A sliding cross pin keeps a quadcopter's folding arm locked. It passes through slots 5.2 mm high in two plastic cheeks, 22.6 mm apart inside and 31.4 mm over their outsides. Midway, the arm's tail, 14 mm wide with a 7° slope, pushes up under it with as much as 354 N, and the slots' roofs hold it. A spring of 3.8 mm outside diameter presses on the pin's side at mid-length, square to that load. The pilot frees the arm by pushing both ends at once with finger and thumb. One end must pass through the slots; a loose button, 7.5 mm across and 6 mm long, tapped M3 right through, closes it afterwards. Expect dust and grass, and 6,000 pieces a year.

Bending decides the material. Each cheek carries 177 N, about 10 mm from the centre of its half of the load, and the section left at the spring seat has a modulus of 9.7 mm³: roughly 180 MPa. C45 steel takes that; aluminium would have little left for wear on the slope.

The shank is 4.95 mm, free in the 5.2 mm slots, and 32.2 mm long, which leaves 0.4 mm of play outside each cheek. One end is a turned head, 7.5 mm across and 6 mm long, that serves as the first button. The other is a 6 mm M3 stud with a relief groove at its root, so the loose button screws down to the shoulder. Tightening alone wouldn't keep it there: vibration and the pilot's fingers can unscrew a dry thread, and without the button the pin can slide out and free the arm in flight. So medium-strength threadlocker holds it. Both threads are degreased first, the drop goes on once the stud is through the slots, so that none is smeared in them, and it cures fully before the craft flies. The button still comes off with hand tools.

A flat, 4.1 mm wide and 1 mm off the axis, is milled at mid-length to seat the spring and keep the pin from turning. A second flat on the head shows the assembler which way that seat faces.

The model, in build123d:

```python
"""Latch pin. Along z, with its spring seat at z = 0. Its head is one button; the other is screwed onto its stud."""

from build123d import *

EDGE_BREAK = 0.3
LATCH_D = 4.95
BUTTON_D, BUTTON_L, LATCH_GRIP = 7.5, 6, 32.2  # finger and thumb push the pin back by a button at each end
STUD_D = 3  # M3, fitted with medium-strength threadlocker
STUD_L = BUTTON_L
STUD_NECK_D = 2.3
STUD_NECK_L = 1.3
SPRING_SEAT_W, SPRING_SEAT_X, HEAD_FLAT_X = 4.1, 1, 3  # the head's flat shows which way the seat faces


def rounded(points, radius):
    face = Face(Wire.make_polygon(points))
    face = face if face.normal_at().Z > 0 else Face(Wire.make_polygon(points[::-1]))
    return face.fillet_2d(radius, face.vertices()) if radius else face


half, r, stud = LATCH_GRIP / 2, LATCH_D / 2, STUD_D / 2
head, tip = -half - BUTTON_L, half + STUD_L
with BuildPart() as pin:
    with BuildSketch(Plane.XZ):
        add(rounded([(0, head), (BUTTON_D / 2 - EDGE_BREAK, head), (BUTTON_D / 2, head + EDGE_BREAK), (BUTTON_D / 2, -half), (r, -half),
                     (r, half - EDGE_BREAK), (r - EDGE_BREAK, half), (STUD_NECK_D / 2, half), (STUD_NECK_D / 2, half + STUD_NECK_L), (stud, half + STUD_NECK_L),
                     (stud, tip - EDGE_BREAK), (stud - EDGE_BREAK, tip), (0, tip)], 0))
    revolve(axis=Axis.Z)
    with Locations((-SPRING_SEAT_X, 0, 0)):
        Box(LATCH_D, LATCH_D, SPRING_SEAT_W, align=(Align.MAX, Align.CENTER, Align.CENTER), mode=Mode.SUBTRACT)
    split(bisect_by=Plane.YZ.offset(-HEAD_FLAT_X))

result = pin.part
```
